To take the play out of a wheel-guided carriage, two of its four wheels must move towards the rail and then be locked. Design the axle for these, 1,600 a year.

Zero is the face that the wheel hangs from, in a pocket 13 mm up from the carriage's underside. Below it sit a 1.25 mm spacer (bore 4.8 mm), a wheel ring of 4.76 mm bore and 7.9 mm width, and an M4 nut of 3.2 mm at 1.7 Nm; the bench lies 15 mm below zero. Above it the carriage has a slot 4.8 mm wide with 1 mm of travel across the rail, 4 mm deep, and then a 13.5 mm counterbore, 5 mm deep.

Two M3 set screws, 8 mm apart, come in from the carriage's outer side, 2 mm above the counterbore's floor. They push the axle towards the rail. The axle must not turn while its nut is tightened. Preload is at most 170 N on a wheel, and a side push on the carriage brings 370 N, 5.2 mm below zero.

The set screws need something square to push on, and this can also stop the axle from turning. So the head gets a flat, 3 mm from the axis. On a 12 mm head it is 10.4 mm wide, which just takes the tips of two screws 8 mm apart. The head is 4 mm high, stays 1 mm below the carriage's top, and has 0.75 mm of room all round in its counterbore for the adjustment.

The shank is 4.73 mm, to fit both the wheel and the 4.8 mm slot. The slot doesn't hold it across the rail, so it bends from its head, 4 mm above the face: 370 x 9.2 / 10.4 = 327 MPa. That calls for toughened 42CrMo4, turned, with the flat milled and the whole nickel plated.

Once the wheel is set, the nut clamps ring, spacer and carriage against the head. The M4 thread runs out in a 2.9 mm neck.

The part in CadQuery (millimetres):

```python
"""Adjusting stud. z is measured up from the bench, so the brief's zero is at z = 15.
Two set screws bear on the flat of its head, keep it from turning, and push the wheel onto the race.
The preload is set before the belt goes in, with the nut only snug: the screws go in by turns until the play is gone and the carriage drags
3 to 5 N (0.05 Nm gives 170 N on a wheel at most). Then the nut is tightened from below; loosening it and the screws backs the wheel off."""

import cadquery as cq

LEAD_IN = 0.4
RACE_Z = 9.8
WHEEL_W = 7.9
STUD_SEAT_Z, STUD_END_Z, STUD_D, STUD_NECK_D = 19, 2, 4.73, 2.9
ADJUST_HEAD_D = 12
ADJUST_HEAD_H = 4
ADJUST_FLAT = 3


def turned(profile):
    """Revolves a profile of (diameter, z) about z."""
    return cq.Workplane("XZ").polyline([(d / 2, z) for d, z in profile]).close().revolve(360, (0, 0), (0, 1))


def stud_shank():
    """Profile of a stud's M4 end and of the journal for its wheel."""
    journal = RACE_Z - WHEEL_W / 2 + 1.6
    return [(0, STUD_END_Z), (4 - 2 * 0.5, STUD_END_Z), (4, STUD_END_Z + 0.5), (4, journal - 1.4), (STUD_NECK_D, journal - 1.4),
            (STUD_NECK_D, journal), (4, journal), (STUD_D, journal + LEAD_IN)]


def stud_head(d, height):
    top = STUD_SEAT_Z + height
    return [(d, STUD_SEAT_Z), (d, top - LEAD_IN), (d - 2 * LEAD_IN, top), (0, top)]


def adjusting_stud_profile():
    return [*stud_shank(), (STUD_D, STUD_SEAT_Z), *stud_head(ADJUST_HEAD_D, ADJUST_HEAD_H)]


stud = turned(adjusting_stud_profile()).cut(
    cq.Workplane("XY", origin=(0, -ADJUST_FLAT - ADJUST_HEAD_D / 2, STUD_SEAT_Z))
    .box(ADJUST_HEAD_D, ADJUST_HEAD_D, ADJUST_HEAD_H, centered=(True, True, False))
)

result = stud
```
